- Carries one row of 20 magnets on a generator's shaft. Two pieces sit end to end, and each is 24 mm long.
- Shaft: 20.03 mm seat, with a 6 mm wide key standing 2.5 mm proud.
- Magnets: 11.8 mm wide, 23.8 mm long, inner face curved to 41.7 mm radius. They are glued on and need locating. About 1 T leaves them.
- The stator's detent repeats every 3°. The two rows must end up 1.5° apart, measured from the common key, so that their detents cancel.
- Torque: 12.5 N m for each piece when braking.
- Mass counts, as the generator hangs on a light mast.
- 20,000 a year from one tool.

Since both pieces come from one tool, the offset has to be in the outline. The poles stand 0.75° off the keyway; turning the second piece over puts them 0.75° to the other side, 1.5° in all.

Laminations of M400-50A, 0.5 mm thick, are stamped and interlocked. Only a 4 mm ring under the magnets carries flux: half a magnet's width at 1 T gives 5.9 / 4 = 1.5 T. Between ring and hub, windows leave six spokes 4 mm wide, which saves about 0.57 kg a piece. The corners are rounded at 3 mm. One spoke stands over the keyway, where the 32 mm hub is thinnest.

The seat is 41.6 mm in radius, leaving 0.1 mm for glue. Ribs 1 mm high between the magnets space them with 0.3 mm of play. The keyway is 6.1 mm wide, so the bore alone centres the piece.

The part in CadQuery (millimetres):

```python
"""Rotor packet. The keyway stands a little off a pole, so that the second packet, turned over, is offset by twice as much."""

from math import lcm
import cadquery as cq

STATOR_BORE = 92
STACK = 48
SLOTS = 24
POLES = 20
CORE_Z = STACK / 2
AIR_GAP = 0.8
MAGNET_T = 3.5
MAGNET_W = 11.8
GLUE = 0.1
MAGNET_PLAY = 0.3
ROTOR_BORE, LOCATOR_H, ROTOR_YOKE, ROTOR_HUB_D, SPOKES, SPOKE_W, SPOKE_BLEND = 20, 1, 4, 32, 6, 4, 3
KEY_W = 6
HUB_KEYWAY = 2.8
HUB_KEYWAY_W = KEY_W + 0.1
MAGNET_R = STATOR_BORE / 2 - AIR_GAP
ROW_TURN = 360 / lcm(SLOTS, POLES) / 4
bore = ROTOR_BORE

seat_r = MAGNET_R - MAGNET_T - GLUE
windows = (
    cq.Workplane("XY")
    .circle(seat_r - ROTOR_YOKE)
    .circle(ROTOR_HUB_D / 2)
    .extrude(CORE_Z)
    .polarArray((seat_r + bore / 2) / 2, 0, 360, SPOKES)
    .rect(seat_r - bore / 2, SPOKE_W)
    .cutThruAll()
    .edges("|Z")
    .fillet(SPOKE_BLEND)
)
keyway_r = ROTOR_BORE / 2 + HUB_KEYWAY
packet = (
    cq.Workplane("XY")
    .circle(seat_r + LOCATOR_H)
    .extrude(CORE_Z)
    .polarArray(seat_r, ROW_TURN, 360, POLES)
    .rect(MAGNET_T, MAGNET_W + MAGNET_PLAY)
    .cutThruAll()
    .union(cq.Workplane("XY").circle(seat_r).extrude(CORE_Z))
    .cut(cq.Workplane("XY").circle(bore / 2).extrude(CORE_Z))
    .cut(cq.Workplane("XY").center(keyway_r / 2, 0).rect(keyway_r, HUB_KEYWAY_W).extrude(CORE_Z))
    .cut(windows)
)

result = packet
```
